Four joints in each pedal set use the same pin, so we need 1,600 a year. In each joint a steel tongue, 7.8 mm thick, sits in an 8 mm slot in an aluminium lever and swings by up to 38° at every stroke. The lever's two cheeks have 6 mm reamed holes, and their outer faces are 19.8 mm apart. Round each hole is a seat 13 mm wide.

The heaviest joint passes 1170 N from cheeks to tongue. In the tightest one, fixed plates stand 14 mm either side of the joint's centre, and nothing may touch them. Owners take one of these pins out at home to change parts, so it must come out with hand tools and go back many times. Greased, indoors.

Because owners remove it, I choose a headed pin with a snap-on clip (DIN 6799, size 5) over a pressed or riveted one. It is turned from 11SMnPb30 bar in one chucking and blackened, which hardly changes the fit.

The shank is 5.95 mm, for 0.05 mm of play in the reamed holes. Each cheek is 5.9 mm thick and passes 585 N. Taking the load at mid-cheek and spread over the tongue, the bending is 585 × 5 = 2.9 N m, or about 140 MPa, which this steel bears.

The head is 11 mm across and 2 mm thick, and drops into the 13 mm seat. The clip's groove starts 20 mm from the head, so the joint keeps 0.2 mm of end play. The shank ends at 22.5 mm, which leaves 1.7 mm of metal behind the groove and keeps both ends inside the plates. Chamfers of 0.4 mm lead it in.

CAD program (OpenSCAD, mm):

```openscad
// Clevis pin.

$fn = 96;

PIN_D = 5.95;
PIN_HEAD = 11;
PIN_HEAD_T = 2;
PIN_GRIP = 20;
PIN_L = 22.5;
CLIP_GROOVE = 5;  // groove for DIN 6799 5
CLIP_W = 0.8;
CHAMFER = 0.4;
eps = 0.01;

module ring(outer, bore, length) {
    difference() {
        cylinder(d = outer, h = length);
        translate([0, 0, -eps])
            cylinder(d = bore, h = length + 2 * eps);
    }
}

module pin() {
    difference() {
        rotate_extrude()
            polygon([
                [0, -PIN_HEAD_T],
                [PIN_HEAD / 2 - CHAMFER, -PIN_HEAD_T],
                [PIN_HEAD / 2, -PIN_HEAD_T + CHAMFER],
                [PIN_HEAD / 2, 0],
                [PIN_D / 2, 0],
                [PIN_D / 2, PIN_L - CHAMFER],
                [PIN_D / 2 - CHAMFER, PIN_L],
                [0, PIN_L]
            ]);
        translate([0, 0, PIN_GRIP])
            ring(PIN_HEAD, CLIP_GROOVE, CLIP_W);
    }
}

pin();
```
